A rubber track is tightened by an M12 screw that pushes its front idler forward along the inside of a square tube, and this part closes the tube's rear end and gives the screw its thread. The tube is 50 mm square outside with 4 mm walls and 6 mm corner radii, and the screw lies on its axis, turned by a spanner from behind and secured by a nut on the outside face. Tube and plate rest on the flat top of the track frame's beam, and the tube is welded there before the plate is added. Normally the screw pushes back with 1.5 kN, but with full engine pull in reverse it may reach 15 kN; expect mud and rain, and plan for 600 a year.

The part is a nut and an end cap in one, so it is a thick S355 plate, laser cut to the tube's outline, then drilled and tapped M12 in the middle. It is 50 mm square with the tube's own 6 mm corners, and is welded to the tube along the top and both sides; the lower edge lies on the beam, where the torch can't reach.

The thread decides the thickness. At 12 mm the screw has one full diameter of engagement, more than the 10.8 mm of a standard nut.

Bending is then in hand. Taken as a simple beam across the tube's 42 mm opening, 15 kN gives 15,000 x 42 / 4 = 157 N m. The section through the hole is 30 x 12 mm, or 720 mm³, so the stress is about 219 MPa, and the weld along the top lowers it. The thread is masked when the frame is coated.

The part in CadQuery (millimetres):

```python
"""Tension plate."""

import cadquery as cq

TENSION_PLATE_T = 12
TENSION_TUBE = (50, 50, 4)


def corner(section):
    return 1.5 * section[2]


t = TENSION_PLATE_T

result = (
    cq.Workplane("XY")
    .rect(TENSION_TUBE[0], TENSION_TUBE[1])
    .extrude(t)
    .edges("|Z")
    .fillet(corner(TENSION_TUBE))
    .faces(">Z")
    .workplane()
    .hole(12)
)
```
